- Two opposed sprung pins keep a BT30 tool holder in an open fork. The holder pushes them back as it snaps in or out.
- Datum: the seated holder's axis, measured outward along the pin's bore. The bore lies in the groove's middle plane, 5 mm from the holder's centre toward the mouth.
- Bore: 8 mm from 26 to 39, then 14.5 mm wide.
- Groove: 60°, root 38 mm, flange 46 mm. An 8 mm ball on both flanks comes to about 20.1 mm from the axis.
- Spring: 9 mm outside, 24 mm free, 12.7 N/mm, outer end at 61. About 51 N is wanted with the fork empty.
- Cap behind the pin: rim at 45, with a 9.5 mm opening.
- An empty fork must not lose its pins.
- Side load: 100 N, half of the operator's 200 N.
- Coolant and fine chips; 6,000 a year.

The groove is made for an 8 mm ball, so the pin ends in a half ball of 3.98 mm radius on a shank of the same radius. It bears on both flanks and slides in and out without catching. Steel holders rub it at every change: I turn it from 100Cr6, harden it to 60 HRC and grind the shank to 0.04 mm play.

- **Reach:** the tip rests 19.2 mm from the holder's axis. A passing holder pushes it back 20.1 − 19.2 = 0.9 mm. Once seated it is still pushed back about 0.3 mm, so the spring keeps pressing the holder into the fork.
- **Shoulder:** 12 mm across and 2 mm thick. It stops on the bore's step at 39 mm and keeps the pin in an empty fork. Its back, at 41 mm, leaves the spring 20 mm: 4 × 12.7 = 51 N. The cap's rim stops it after 4 mm.
- **Strength:** the ball's centre is 2.8 mm outside the bore, so 100 N × 2.8 mm / 49.5 mm³ = 5.7 MPa.

CAD program (CadQuery, mm):

```python
"""Holder pin."""

import cadquery as cq

BARREL_FLOOR = 39
PIN_D, PIN_TIP, PIN_COLLAR, PIN_PLAY = 8, 19.2, 2, 0.04

PIN_R = (PIN_D - PIN_PLAY) / 2
PIN_SHANK = [(0, PIN_TIP + PIN_R), (PIN_R, PIN_TIP + PIN_R), (PIN_R, BARREL_FLOOR), (6, BARREL_FLOOR), (6, BARREL_FLOOR + PIN_COLLAR),
             (0, BARREL_FLOOR + PIN_COLLAR)]

pin = cq.Workplane("XZ").polyline(PIN_SHANK).close().revolve(360, (0, 0, 0), (0, 1, 0))

# the 8 mm gauge ball of the BT30 groove
ball = cq.Workplane("XY", origin=(0, 0, PIN_TIP + PIN_R)).sphere(PIN_R)

result = pin.union(ball)
```
